- Front shell of a camera ball that tilts from 2 degrees down to 45 up behind a slot. The slot spans 11 degrees below level to 73 above, 29 wide, in a dome of inner radius 42.2.
- Datum: ball centre, lens along -y; places are (x, z).
- Tilt supports: x ±25.
- Below: the chin swings between walls 31.5 apart, over motor barrels 42.1 from the ball's centre.
- Rear shell: joins at y -9, lip 1.5; screws (14.3, -10.8), (-14, 26).
- Camera board: y -17; screws (-14.3, -10.8), (14, 26).
- Light board: y -31; screws (±16.4, 5.5). It traps reflectors 7.8 across (±10.1, 14.8), motion lens 8 (0, 15), light pipes 2.65 (±11.3, 6.8) and microphone boot 6 (-12.2, 0).
- Lens: 14 across, front y -38; window 11 × 1, bezel 13.4.
- On top: card socket and reset key under a soft lid.
- Tilt motor's ear: M2.5 screw from +x at y -13.7, z 10.8.
- Rear shell's and boards' screws: 2 mm tapping.
- 100,000 a year.

Most neighbours go in along the lens axis, so the face is a black ABS moulding that opens that way. One slide from above forms the lid's recess, another from the side the motor screw's hole.

Its skin has a radius of 41.4, which leaves 0.8 to the dome. The sides are flat at x ±21.5, clear of the supports. A chin 30.6 wide runs down to 57 degrees below the lens. At full tilt the slot shows 11 + 45 = 56 degrees, so it stays closed.

Inside, a tube of 14.6 bore surrounds the lens and keeps the spotlights' stray light out. Each reflector, light pipe and the motion lens has its own sleeve, and the light board closes them all. Flats in the round seats set the reflectors' and motion lens's angle.

The lid's recess is 1.1 deep. Under it, a fingertip dish gives access to the card, and the plastic closes round the socket so that no card drops inside.

CAD program (CadQuery, mm):

```python
"""Camera face. Front of the ball. Its chin keeps the slot shut when the camera looks up."""

from math import cos, hypot, radians, sin, tan
import cadquery as cq

WALL = 2  # shells
DRAFT, RIB_DRAFT = 1, 0.75
SEAM = 0.1  # between mouldings that meet
PILOT_D = 1.6
BOSS_D = 4.4
HEAD_R = 45
BALL_R = 41.4
LIP_H = 1.5
BALL_HALF = 21.5
RIM_Y = -9
SHELF_Z = -16
CHIN_HALF = 15.3
CHIN_Y = -22.5
BEZEL_D, GLASS_D, GLASS_Y = 13.4, 11, -39.6
SPOT_AT, SPOT_D = (10.1, 14.8), 8
SENSOR_AT = (0, 15)
SENSOR_D = 8
FUNNEL_D = 10.4
DOT_AT, DOT_D = (11.3, 6.8), 2.8
BAFFLE_D = 14.6
FUNNEL_Y = -34.6
MIC_AT, MIC_HOLE = (-12.2, 0), 1.2
BOOT_D = 6
BOOT_Y = -35.5
DUCT_D = 2.8
NECK_Y = -38.3
FLAP_HALF, FLAP_Y, FLAP_CORNER = 11.7, (-25, -11), 2.5
FLAP_T = 1.1
KEY_Y = -17.8
OVALS = [((1, -21.8), 4.7, 1.8), ((-4, -17.2), 5, 1.6)]
STUD_AT = (8.8, -22)
STUD_D = 2
NAIL_POCKET = 1.2
KEY_HOLE = 3.6
RESET_AT = (9.5, 30.1)
FINGER_R, FINGER_AT, PAD_LEAN, PAD_R = 7, (-21, 40.4), 61, 37.6  # a dish under the flap, in which a fingertip works the card
CARD_AT = (-1.2, 25.4)
CARD_HALF = 7.8
CARD_TAB = 34.2
CARD_SOCKET, CARD_SIZE, CARD_SEAT = (13.85, 15.95, 1.68), (11, 15, 0.8), (0.4, 2.2, 0.5)  # Hirose DM3AT, and a microSD card latched in it
LIGHT_Y, SEAT_Y, LIGHT_SCREW, FOOT_D, FOOT_FLAT = -31, -32.6, (16.4, 5.5), 9.6, 4.1
CAMERA_Y = -17
CAMERA_SCREWS, CLOSING_SCREWS = [(-14.3, -10.8), (14, 26)], [(14.3, -10.8), (-14, 26)]
CAN_OFFSET = 8
EARS = 31
EAR_D = 5.6
STEP_X = 19
STEP_LEAN = -11
EAR_SEAT = 20.8
X, Y, Z = cq.Vector(1, 0, 0), cq.Vector(0, 1, 0), cq.Vector(0, 0, 1)
SIDES = (1, -1)
STEPPER_AT = cq.Location((STEP_X, 0, 0), (1, 0, 0), STEP_LEAN)
EAR_AT = [cq.Vector(*(STEPPER_AT * cq.Location((0, s * EARS / 2, CAN_OFFSET))).toTuple()[0]) for s in SIDES]
CARD_LID, CARD_MOUTH = CAMERA_Y - CARD_SOCKET[2] - 0.2, CARD_AT[1] + CARD_SOCKET[1] / 2 + 0.3
PAD_WAY = cq.Vector(0, -cos(radians(PAD_LEAN)), sin(radians(PAD_LEAN)))


def lean(length, angle=RIB_DRAFT):
    """What a draft takes off over a length."""
    return length * tan(radians(angle))


def box(x, y, z):
    """A block between two values on each axis."""
    size = [abs(b - a) for a, b in (x, y, z)]
    return cq.Workplane("XY", origin=(min(x), min(y), min(z))).box(*size, centered=False)


def peg(at, way, d, length, draft=RIB_DRAFT):
    """A round peg of diameter d at its start, which narrows along its way by the draft."""
    at = cq.Vector(at)
    if draft:
        return cq.Solid.makeCone(d / 2, d / 2 - lean(length, draft), length, at, way)
    return cq.Solid.makeCylinder(d / 2, length, at, way)


def rib(plane, width, thick, height, draft=RIB_DRAFT):
    """A rib of that section on the plane, which thickens toward its root, a height along the plane's normal."""
    more = 2 * lean(height, draft)
    return cq.Workplane(plane).rect(width, thick).workplane(offset=height).rect(width + more, thick + more).loft()


def ball(r):
    return cq.Workplane("XY").sphere(r)


def on(at, y):
    return (at[0], y, at[1])


def across(y, at=(0, 0)):
    """The plane across the robot at y, with x to the right and z up; its normal points forward."""
    return cq.Plane(on(at, y), X, -Y)


SPOTS, DOTS, LIGHT_SCREWS, STUDS = ([(s * a, b) for s in SIDES] for a, b in (SPOT_AT, DOT_AT, LIGHT_SCREW, STUD_AT))


def rim_lip(depth, play=0):
    """The half lap between carrier and face, along both sides and the bottom"""
    outer, inner = (
        box((inset - BALL_HALF, BALL_HALF - inset), (RIM_Y - depth, RIM_Y), (SHELF_Z + inset, SHELF_Z + inset + high))
        for inset, high in ((WALL / 2 + SEAM - play, 42 + 3 * play), (WALL + 2 * play, 2 * BALL_R))
    )
    return outer.cut(inner)


def face_box(inset, shelf_lean):
    """The room between the face's side walls and above its shelf."""
    room = cq.Workplane(across(RIM_Y))
    for run in (0, BALL_R):
        low = SHELF_Z + inset + shelf_lean * lean(run)
        room = room.workplane(offset=run).moveTo(0, low + BALL_R).rect(2 * (BALL_HALF - inset - lean(run)), 2 * BALL_R)
    return room.loft(ruled=True)


def flap_patch(half, span, corner, inner_r, outer_r, play=0):
    """A patch of the ball's skin under a rounded rectangle."""
    return (
        cq.Workplane("XY", origin=(0, sum(span) / 2, 0))
        .rect(2 * (half - play), span[1] - span[0] - 2 * play)
        .extrude(outer_r + 1)
        .edges("|Z")
        .fillet(corner - play)
        .intersect(ball(outer_r))
        .cut(ball(inner_r))
    )


def under_pad(at):
    """Where an upright line through that place leaves the flat pad inside the ball."""
    return cq.Vector(*at, (PAD_R - at[1] * PAD_WAY.y) / PAD_WAY.z)


def nail_pocket(more, inner_r, outer_r):
    """The flap's front oval, grown by so much, between two radii."""
    at, long, wide = OVALS[0]
    return (
        cq.Workplane("XY", origin=(*at, 0))
        .ellipse(long + more, wide + more)
        .extrude(HEAD_R)
        .intersect(ball(outer_r))
        .cut(ball(inner_r))
    )


def flap_seat():
    """The flap's recess, and under it the finger's dish, the card's mouth, and holes for the flap's plunger and studs."""
    card_x, floor = CARD_AT[0] + CARD_SEAT[0], BALL_R - FLAP_T
    seat = (
        ball(FINGER_R)
        .translate((card_x, *FINGER_AT))
        .intersect(ball(floor + 0.5))
        .union(flap_patch(FLAP_HALF, FLAP_Y, FLAP_CORNER, floor, 2 * BALL_R))
        .union(nail_pocket(1, BALL_R - NAIL_POCKET - 0.8, floor + 0.3))
        .union(rib(cq.Plane((card_x, CARD_LID + 1.2, CARD_MOUTH), X, Z), CARD_SIZE[0] + 0.6, 2.4, 4, 15))
    )
    for at, d in (((RESET_AT[0], KEY_Y), KEY_HOLE), *((stud, STUD_D) for stud in STUDS)):
        seat = seat.union(peg(under_pad(at) - Z * (d / 2), Z, d, 6, 0))
    return seat


def card_rooms():
    """Notches in the pad, which close round the card's socket and its tab so that no card drops past them"""
    return [
        rib(cq.Plane((CARD_AT[0], y, z - 2), X, Y), wide + 0.4, 4, 6)
        for y, z, wide in ((CARD_LID, CARD_MOUTH, CARD_SOCKET[0]), (CAMERA_Y - 0.2, CARD_TAB + 0.2, 2 * CARD_HALF))
    ]


def outward(at, y, out):
    """A plane across the face, so far out from a place on it, with its y pointing away from the lens."""
    grow = 1 + out / hypot(*at)
    return cq.Plane((at[0] * grow, y, at[1] * grow), (at[1], 0, -at[0]), (0, -1, 0))


def foot_seat(at):
    """A round seat with a flat on its outer side."""
    flat = rib(outward(at, SEAT_Y + 2, FOOT_FLAT + SEAM + 0.5), 6, 1, 2, 0)
    return cq.Workplane(obj=peg(on(at, SEAT_Y), Y, FOOT_D + 2 * SEAM, 2, 0)).cut(flat)


def ear_hole(ear):
    """Hole and spot face for a screw of the stepper"""
    return [peg(ear - X * 0.5, X, 2.8, 4, 0), peg((EAR_SEAT, ear.y, ear.z), X, EAR_D, 2, -DRAFT)]


# sleeves for reflectors, sensor dome and light pipes
sensor_web = SENSOR_AT[1] - BAFFLE_D / 2 - 0.5
additions = [peg(on(at, SEAT_Y), -Y, SPOT_D + 2.6, 10, -RIB_DRAFT) for at in SPOTS]
additions.append(rib(across(SEAT_Y, (0, SENSOR_AT[1] - sensor_web / 2)), 5, sensor_web, 10))
additions += [rib(across(SEAT_Y, (x, z + 4.5 / 2)), 3.6, 4.5, 10) for x, z in DOTS]
additions += [peg(on(at, SEAT_Y), -Y, DOT_D + 2.4, 10, -RIB_DRAFT) for at in DOTS]
additions += [rib(outward(at, SEAT_Y + 1, FOOT_FLAT + 1), 4, 2, 3, 0) for at in (*SPOTS, SENSOR_AT)]
additions += [peg((0, LIGHT_Y, 0), -Y, BAFFLE_D + 2.4, 10, -RIB_DRAFT), peg(on(MIC_AT, BOOT_Y), -Y, BOOT_D - 0.4, 5, -RIB_DRAFT)]
for at in LIGHT_SCREWS:
    additions += [peg(on(at, LIGHT_Y), -Y, BOSS_D, 8, -RIB_DRAFT), rib(across(SEAT_Y, at), 7.4, 2.4, 7)]
for x, z in CAMERA_SCREWS + CLOSING_SCREWS:
    additions.append(peg((x, CAMERA_Y, z), -Y, BOSS_D, 24, -RIB_DRAFT))
    if z < 0:
        additions.append(rib(across(CAMERA_Y - 1, (x, z - 2.4)), 2.4, 2.6, 23))
additions.append(rib(cq.Plane(EAR_AT[1] + cq.Vector(0.76, EAR_D / 2, 0), X, -Y), 1.4, EAR_D - 0.6, 25))  # seat for the stepper's front ear
additions.append(
    box((-BALL_R, BALL_R), (-BALL_R, CAMERA_Y + 3), (0, BALL_R)).intersect(peg(PAD_WAY * PAD_R, PAD_WAY, 2 * BALL_HALF, 5, 0))
)  # pad under the flap

inside = cq.Workplane(obj=peg(on(SENSOR_AT, SEAT_Y), -Y, FUNNEL_D + 2, 10, -RIB_DRAFT))
for solid in additions:
    inside = inside.union(solid)
inside = inside.intersect(ball(BALL_R - 0.5))

hollow = (
    box((-BALL_R, BALL_R), (-BALL_R, 0), (-BALL_R, SHELF_Z + 1))
    .cut(face_box(0, -1))
    .union(face_box(WALL, 1))
    .intersect(ball(BALL_R - WALL))
)

part = (
    face_box(0, -1)
    .union(rib(across(CHIN_Y, (0, SHELF_Z - 12)), 2 * CHIN_HALF, 28, BALL_R, -DRAFT))
    .intersect(ball(BALL_R))
    .cut(hollow)
    .union(inside)
)

cuts = [
    peg((0, GLASS_Y, 0), -Y, BEZEL_D + 2 * SEAM, 3, 0),
    peg((0, GLASS_Y, 0), Y, GLASS_D - 2, 2, 0),
    peg((0, GLASS_Y + 1, 0), Y, BAFFLE_D, 9, -RIB_DRAFT),
]
cuts += [peg(on(at, SEAT_Y), -Y, SPOT_D, 9, -RIB_DRAFT) for at in SPOTS]
cuts += [foot_seat(at) for at in (*SPOTS, SENSOR_AT)]  # keyed seats for their feet
cuts += [peg(on(SENSOR_AT, SEAT_Y), -Y, SENSOR_D + 2 * SEAM, 3, 0), peg(on(SENSOR_AT, FUNNEL_Y), -Y, FUNNEL_D - 0.5, 7, -4)]
cuts += [peg(on(at, SEAT_Y), -Y, DOT_D, 9, -RIB_DRAFT) for at in DOTS]
cuts.append(peg(on(MIC_AT, NECK_Y), -Y, MIC_HOLE, 3, -RIB_DRAFT))
cuts.append(cq.Solid.makeCone(DUCT_D / 2, MIC_HOLE / 2, BOOT_Y - NECK_Y, cq.Vector(on(MIC_AT, BOOT_Y)), -Y))  # funnel to the microphone
cuts += [peg(on(at, LIGHT_Y), -Y, PILOT_D, 4.6) for at in LIGHT_SCREWS]
cuts += [peg(on(at, CAMERA_Y), -Y, PILOT_D, 7 if at[1] > 0 else 9) for at in CAMERA_SCREWS + CLOSING_SCREWS]
cuts += card_rooms()
cuts += [flap_seat(), rim_lip(LIP_H + 0.2, SEAM)]
cuts += ear_hole(EAR_AT[1])
for solid in cuts:
    part = part.cut(solid)

result = part
```
